- The soft body of a ride-on scrubber's steering wheel, open toward the front, round a given steel armature.
- Datum: the steering shaft's axis and the armature's mid-plane; u points to the driver.
- Armature, 8 thick: a U-shaped strip 16 wide whose centreline runs from u -27, y ±129 to u 176, y ±140, with bends of 72. A cross plate from u -27 to 25 joins its sides.
- Six push buttons, bodies 12.4 across, at u -12, y ±66 and ±92, and u 10, y ±79. The plate has 18.5 mm holes there.
- The shaft, 20 across with two flats 16 apart, goes into the plate, which rests on the shaft's collar, 34 across and 8 high.
- A shaft screw with a 28 mm washer sits on top of the plate; a 30 mm cap hides it.
- Button wires run below the plate to the shaft. The column's cover ends 23 mm below the datum.
- Sweat, cleaners, gloves, 300 N pulls. 300 a year.

The steel takes the driver's pull, so this piece only has to feel right and last. Integral-skin polyurethane foam gives a closed, washable skin and a soft core in one shot, and bonds to the armature laid in the mould. Its low moulding pressure suits a light tool at 300 a year.

The rim is 30 mm thick. Round a strip of 16 × 8 that leaves at least 6 mm of foam over the steel's corners. Across the middle a pad carries the buttons, and a thicker one, 44 high, covers the hub and stops 1 mm above the column's cover.

The foam lines the 18.5 mm holes down to 12, so the buttons press into something soft and hold without clips. Below the plate, pockets under the buttons and a channel 8 wide lead their wires to a recess round the shaft. They are moulded open below, and left so, each pocket would leave some 37 × 41 mm of steel, the wires and the buttons' backs bare to fingers, sweat and cleaners. So once buttons and wires are in, and before the wheel goes on its shaft, pockets and channel are wiped clean of release agent and filled with elastic two-part polyurethane sealant, 7 mm deep under the buttons and 18 under the hub; a one-part sealant, which cures from the air inward, would take weeks at that depth. A stiff paste bridges the bores behind the buttons and doesn't run into them. It is struck off flush with the pads' undersides, since the hub turns 1 mm above the column's cover; the recess round the shaft stays free. To change a button, its pocket is cut open and filled anew. On top, a bore that opens from 29 to 30 mm gives room for washer and screw and takes the cap. Pads and recesses are drafted for release.

CAD program (FreeCAD, mm):

```python
"""Yoke. x is u and z runs up the shaft's axis; the datum, the armature's mid-plane, lies at z = 106."""

import math
import FreeCAD as App
import Part
from FreeCAD import Vector

Z = Vector(0, 0, 1)
SIDES = (-1, 1)


def tan(a): return math.tan(math.radians(a))


def contour(points, inset=0.0):
    """The edges through corners (x, y) or (x, y, radius), drawn smaller all round by inset."""
    area = sum(a[0] * b[1] - b[0] * a[1] for a, b in zip(points, [*points[1:], points[0]]))
    points = list(points) if area > 0 else list(points)[::-1]
    corners = []
    for before, here, after in zip([points[-1], *points], points, [*points[1:], points[0]]):
        at = Vector(here[0], here[1], 0)
        a = (at - Vector(before[0], before[1], 0)).normalize()
        b = (Vector(after[0], after[1], 0) - at).normalize()
        turn = math.atan2(a.cross(b).z, a.dot(b))
        at = at + Z.cross(a + b) * (inset / (1 + a.dot(b)))
        r = here[2] - math.copysign(1, turn) * inset if len(here) > 2 and here[2] else 0
        r = max(r, 0)
        run = r * abs(math.tan(turn / 2))
        middle = at + (b - a).normalize() * (r / math.cos(turn / 2) - r)
        corners.append((at - a * run, middle, at + b * run))
    edges = []
    for (start, middle, end), (following, _, _) in zip(corners, [*corners[1:], corners[0]]):
        if (end - start).Length > 1e-6:
            edges.append(Part.Arc(start, middle, end).toShape())
        if (following - end).Length > 1e-6:
            edges.append(Part.LineSegment(end, following).toShape())
    return edges


def outline(points, z, inset=0.0):
    """A closed wire at height z."""
    wire = Part.Wire(contour(points, inset))
    wire.translate(Vector(0, 0, z))
    return wire


def oblong(x0, x1, y0, y1, r=0):
    return [(x0, y0, r), (x1, y0, r), (x1, y1, r), (x0, y1, r)]


def prism(points, start, end, inset=0.0):
    """The outline extruded from one height to another, smaller all round by inset."""
    return Part.Face(outline(points, start, inset)).extrude(Vector(0, 0, end - start))


def block(x0, x1, y0, y1, z0, z1):
    return Part.makeBox(x1 - x0, y1 - y0, z1 - z0, Vector(x0, y0, z0))


def drafted(points, start, end, inset=0.0, angle=1):
    """The outline drawn from one height to another, narrowing by the draft."""
    return Part.makeLoft([outline(points, start, inset), outline(points, end, inset + abs(end - start) * tan(angle))], True, True)


YOKE_LOW = 84
YOKE_TOP = 128
RIM_N = 106
SPOKE_TOP = 118
YOKE_BORE = 20
ARMATURE_T = 8
ARMATURE_LOW, YOKE_SEAT = RIM_N - ARMATURE_T / 2, RIM_N + ARMATURE_T / 2
RIM_LINE, RIM_BEND = [(-44, -128), (176, -140), (176, 140), (-44, 128)], 72
RIM = [(u, y, RIM_BEND * (u > 0)) for u, y in RIM_LINE]
YOKE_FLATS = 16
BUTTONS = [(u, s * y) for s in SIDES for u, y in ((-12, 66), (-12, 92), (10, 79))]


def button_holes(d):
    return [Part.makeCylinder(d / 2, SPOKE_TOP - YOKE_LOW + 2, Vector(u, y, YOKE_LOW - 1)) for u, y in BUTTONS]


def yoke_bore():
    bore = Part.makeCylinder(YOKE_BORE / 2 + 0.1, ARMATURE_T, Vector(0, 0, ARMATURE_LOW))
    return bore.common(block(-YOKE_FLATS / 2 - 0.1, YOKE_FLATS / 2 + 0.1, -12, 12, ARMATURE_LOW, YOKE_SEAT))


def make_yoke_armature():
    """The steel in the foam. Two flats in its bore drive the shaft."""
    steel = prism(RIM, ARMATURE_LOW, YOKE_SEAT, -8)
    steel = steel.cut([prism(RIM, ARMATURE_LOW, YOKE_SEAT, 8), block(-60, -27, -150, 150, ARMATURE_LOW, YOKE_SEAT)])
    steel = steel.fuse(block(-27, 25, -128, 128, ARMATURE_LOW, YOKE_SEAT)).removeSplitter()
    steel = steel.cut(yoke_bore())
    return steel.cut(button_holes(18.5))  # the foam lines them


def make_rim():
    """The round rim, an open run with rounded ends."""
    path = Part.Wire(contour(RIM)[:-1])
    path.translate(Vector(0, 0, RIM_N))
    start = Vector(*RIM_LINE[0], RIM_N)
    way = Vector(*RIM_LINE[1], RIM_N) - start
    rim = path.makePipeShell([Part.Wire(Part.makeCircle(15, start, way))], True, False)
    ends = [e for e in rim.Edges if e.CenterOfMass.x < RIM_LINE[0][0] + 1]
    return rim.makeFillet(13, ends)


def yoke_body():
    body = make_rim()
    for plan, levels, edge in ((oblong(-32, 30, -132, 132, 10), (95, SPOKE_TOP), 5),
                               ([(-50, 48, 20), (64, 40, 24), (64, -40, 24), (-50, -48, 20)], (YOKE_LOW, YOKE_TOP), 9)):
        for z in levels:
            half_pad = drafted(plan, RIM_N, z, angle=8)
            half_pad = half_pad.makeFillet(edge, [e for e in half_pad.Edges if abs(e.CenterOfMass.z - z) < 0.01])
            body = body.fuse(half_pad).removeSplitter()
    body = body.cut([
        drafted(oblong(-28, 28, -28, 28, 27), YOKE_LOW, ARMATURE_LOW, angle=5),
        yoke_bore(),
        Part.makeCone(14.5, 15, YOKE_TOP - 6 - YOKE_SEAT, Vector(0, 0, YOKE_SEAT)),
        Part.makeCylinder(15, 6, Vector(0, 0, YOKE_TOP - 6)),
    ])
    # wire ways, filled flush with sealant once the wires are laid
    body = body.cut([drafted(plan, YOKE_LOW, ARMATURE_LOW, angle=2)
                     for plan in (oblong(-4, 4, -60, 60), *(oblong(-20, 18, s * 58, s * 100, 8) for s in SIDES))])
    return body.cut(button_holes(12))


result = yoke_body().cut(make_yoke_armature()).removeSplitter()
Part.show(result)
```
